A 4.8 mm round cable enters a motor's plastic collar. It must not pull out, kink at the entry or let splashes in, from -26 to 65 °C. 30,000 a year.

Heights are from the motor's axis. The cable runs straight up, 14.5 mm to one side of that axis.
- Collar: 63 mm round outside, 55 mm inside, with a 7.2 mm hole for the cable. It ends 6 mm from the cable's axis, against a motor tube that is also 63 mm outside and is fitted later.
- Inside, round the hole, the roof has three flat steps facing down: at 19.3 mm height from 19.6 to 16.8 mm out, at 21.7 mm from 16.8 to 13.3 mm out, and at 24.0 mm from 13.3 to 9.4 mm out.
- It is fitted from outside, with the cable in it, and without tools or glue.

It has to squeeze through a hole, spring back and then bend with the cable, so it is a soft TPE moulding, parted along the cable.

The barb is 8.4 mm wide, with a tapered nose to enter the 7.2 mm hole. Its shoulder is stepped like the roof, so a tug on the cable presses flat on flat instead of sliding along the curve. The neck is 7.6 mm thick; the hole squeezes it by 0.4 mm onto the cable, which grips and seals.

A 10 mm barb couldn't be pushed in by hand with the cable in it: its section has 60 mm² of rubber, and the hole leaves only 23 mm² round the cable, so it would have to stretch to 2.7 times its length. The 8.4 mm barb has 37 mm² to squeeze through, so it stretches to 1.65 times its length, and its shoulder is 0.6 mm wide all round. Samples must still show that it goes in by hand and holds against a tug.

Outside, a 14.5 mm domed flange follows the collar's round and covers the hole. It reaches 1.25 mm past the collar's end, so its edge must be lifted while the motor tube goes on, or the joint may pinch it. Above it a sleeve narrows from about 9.3 to 8 mm and ends at 43 mm height. Three rings of slots, 1.3 mm high and 3 mm apart, cut it down to a 6.8 mm core with four narrow spines. There it gives way gradually, and the cable bends in a curve.

The model, in CadQuery:

```python
"""Strain relief. About the cable's axis, with z from the motor's axis. The constants' places count from the product's own zero, 78.5 mm below the motor's axis and 24 mm beside it."""

import math
import cadquery as cq

WORM_CENTRES = 24
MOTOR_Y, MOTOR_Z = -WORM_CENTRES, 78.5
DRAFT = 0.6
LEAD_IN = 0.5
BOX_HALF = 25
BOX_TOP = 114
WALL = 3
MOTOR_D = 63
MOTOR_SEAT = 26  # x of the joint between collar and motor tube
ROOM_D = 55
RELIEF_X = 20
RELIEF_Y = -38.5
RELIEF_TREADS = [(-43.6, 97.8), (-40.8, 97.8), (-40.8, 100.2), (-37.3, 100.2), (-37.3, 102.5), (-33.4, 102.5)]  # (y, z) of the flat seats for the relief's barb
CABLE_D = 4.8
RELIEF_FLANGE_D, RELIEF_FLANGE_T = 14.5, 3.4
RELIEF_SLEEVE_D, RELIEF_TOP, RELIEF_CORE_D = (10, 8), 121.5, 6.8
RELIEF_SLOTS, RELIEF_SLOT_PITCH, RELIEF_SLOT_H, RELIEF_SPINE = 3, 3, 1.3, 1.6
RELIEF_NECK_D, RELIEF_BARB_D, RELIEF_FOOT, RELIEF_NOSE = 7.6, 8.4, 94, 2.8  # the hole squeezes the neck onto the cable; the barb must pass it with the cable in


def half_section(points):
    """Half of a round piece's section, from (radius, z) points."""
    return cq.Workplane("XZ").polyline(points).close()


LEFT_INSIDE = -BOX_HALF + WALL


def relief_seat():
    """Steps in the motor room's round roof, on which the strain relief's barb bears squarely."""
    section = [*RELIEF_TREADS, (RELIEF_TREADS[-1][0], BOX_TOP), (RELIEF_TREADS[0][0], BOX_TOP)]
    length = MOTOR_SEAT - LEFT_INSIDE
    grow = length * math.tan(math.radians(DRAFT))
    # the drafted section is wider all round at the far end
    wide = [
        (y - grow if y == RELIEF_TREADS[0][0] else y + grow, z + grow if z == BOX_TOP else z - grow)
        for y, z in section
    ]
    return (
        cq.Workplane("YZ", origin=(LEFT_INSIDE, 0, 0))
        .polyline(wide).close()
        .workplane(offset=length)
        .polyline(section).close()
        .loft()
    )


off, collar = RELIEF_Y - MOTOR_Y, MOTOR_D / 2
surface = math.sqrt(collar**2 - off**2)
top, foot, flange = RELIEF_TOP - MOTOR_Z, RELIEF_FOOT - MOTOR_Z, RELIEF_FLANGE_D / 2
inside = math.sqrt((ROOM_D / 2) ** 2 - off**2)
rounding = RELIEF_FLANGE_T - 0.6

sleeve = half_section(
    [(0, inside), (RELIEF_SLEEVE_D[0] / 2, inside), (RELIEF_SLEEVE_D[1] / 2, top), (0, top)]
).revolve(360, (0, 0, 0), (0, 1, 0))
motor = cq.Workplane("YZ").center(-off, 0).circle(MOTOR_D / 2).extrude(RELIEF_FLANGE_D, both=True)
dome = (
    cq.Workplane(cq.Plane(origin=(0, 0, surface), xDir=(1, 0, 0), normal=(0, -surface, off)))
    .moveTo(0, -2)
    .lineTo(flange, -2)
    .lineTo(flange, RELIEF_FLANGE_T - rounding)
    .tangentArcPoint((flange - rounding, RELIEF_FLANGE_T), relative=False)
    .lineTo(0, RELIEF_FLANGE_T)
    .close()
    .revolve(360, (0, 0, 0), (0, 1, 0))
    .union(sleeve)
    .cut(motor)
)

# with a square shoulder
barb = (
    half_section([
        (0, foot),
        (RELIEF_NECK_D / 2 - LEAD_IN, foot),
        (RELIEF_BARB_D / 2, foot + RELIEF_NOSE),
        (RELIEF_BARB_D / 2, surface),
        (0, surface),
    ])
    .revolve(360, (0, 0, 0), (0, 1, 0))
    .cut(relief_seat().translate((-RELIEF_X, -RELIEF_Y, -MOTOR_Z)))
)

slot_plane = cq.Workplane("XY", origin=(0, 0, top - RELIEF_SLOT_PITCH))
slots = (
    slot_plane.circle(flange).circle(RELIEF_CORE_D / 2).extrude(RELIEF_SLOT_H)
    .cut(slot_plane.rect(RELIEF_FLANGE_D, RELIEF_SPINE).extrude(RELIEF_SLOT_H))
    .cut(slot_plane.rect(RELIEF_SPINE, RELIEF_FLANGE_D).extrude(RELIEF_SLOT_H))
)

# it starts above the nose, to leave no step on the taper
neck = (
    cq.Workplane("XY", origin=(0, 0, foot + RELIEF_NOSE))
    .circle(RELIEF_NECK_D / 2)
    .extrude(surface - foot)
)

relief = dome.union(neck).union(barb)
for k in range(RELIEF_SLOTS):
    relief = relief.cut(slots.translate((0, 0, -k * RELIEF_SLOT_PITCH)))
relief = relief.cut(cq.Workplane("XY").circle(CABLE_D / 2).extrude(top))

result = relief
```
